This plate closes the outside of a solar wing's drive, where its shaft leaves the satellite's wall. It holds the bearings in and carries the shaft seal.

Take the wall's outer face as zero. The bearing's fixed ring ends there, 90 mm outside and 63 inside; what turns within it is under 63 mm. The shaft is 55 mm across at the seal, which measures 55 x 72 x 8. A turning flange of 90 mm begins at 14.6 mm. Four M5 screws on a 124 mm square go through plate and wall into the drive's housing, so the plate also clamps the wall, a light sandwich with a 105 mm hole. If the wing's support fails in a ground test, the joint is tilted with 670 N m. The blanket leaves a 152 mm square. One a year.

One plate does three jobs, so it is milled from a single piece of 6061-T6 and its seal seat is bored.

It is 150 mm square, nearly the whole opening in the blanket, because tilting presses it on the wall, a soft sandwich, and that push needs area round the 105 mm hole. Tilting loads two of the screws with 670 / (2 x 0.124) = 2.7 kN each; an M5 stainless screw bears about 6.

The bore is 68 mm. That covers the bearing's fixed ring from 68 to 90 mm and stays 2.5 mm clear of what turns inside.

The seal's seat is 72 mm wide and 8 deep, cut from outside, so the seal is pressed in flush against a 2 mm step. A sharp edge at the seat's mouth would shave the seal's rubber jacket on the way in, so the mouth has a lead-in chamfer, 1 mm deep at 20 degrees to the axis; that leaves 7 mm of full bore to grip the seal. With 3.6 mm of metal behind the seat the plate is 11.6 mm thick, which leaves 3 mm to the turning flange. The screw heads lie half a millimetre below the surface.

CAD program (CadQuery, mm):

```python
"""Seal plate. Z runs outward from the wall's inner face; the plate lies on the outer face, at WALL_T."""

import cadquery as cq

WALL_T = 25.4
INSERT_SUNK = 5.5
SEAL_PLATE = 150
SEAL_Z = 37
DRIVE_BOLT = 62
SEAL = (55, 72, 8)
SEAL_LEAD_IN = (1, 0.364)  # the chamfer at the seat's mouth: deep, wide; 20 degrees to the axis
CLEARANCE = {3: 3.4, 4: 4.5, 5: 5.5, 6: 6.6, 8: 9}
HEAD = {3: (5.5, 2.5), 4: (7, 3), 5: (8.5, 4), 6: (10, 5), 8: (13, 6)}  # ISO 4762: across, key


def make_seal_plate():
    lead_in = cq.Solid.makeCone(
        SEAL[1] / 2,
        SEAL[1] / 2 + SEAL_LEAD_IN[1],
        SEAL_LEAD_IN[0],
        pnt=cq.Vector(0, 0, SEAL_Z - SEAL_LEAD_IN[0]),
    )
    return (
        cq.Workplane("XY", origin=(0, 0, WALL_T))
        .rect(SEAL_PLATE, SEAL_PLATE)
        .extrude(SEAL_Z - WALL_T)
        .edges("|Z")
        .fillet(6)
        .faces(">Z")
        .workplane(origin=(0, 0, SEAL_Z))
        .cboreHole(SEAL[1] - 4, SEAL[1], SEAL[2])
        .cut(cq.Workplane(obj=lead_in))  # a sharp mouth would shave the seal's jacket
        .faces(">Z")
        .workplane(origin=(0, 0, SEAL_Z))
        .rarray(2 * DRIVE_BOLT, 2 * DRIVE_BOLT, 2, 2)
        .cboreHole(CLEARANCE[5], HEAD[5][0] + 1, INSERT_SUNK)
    )


result = make_seal_plate()
```
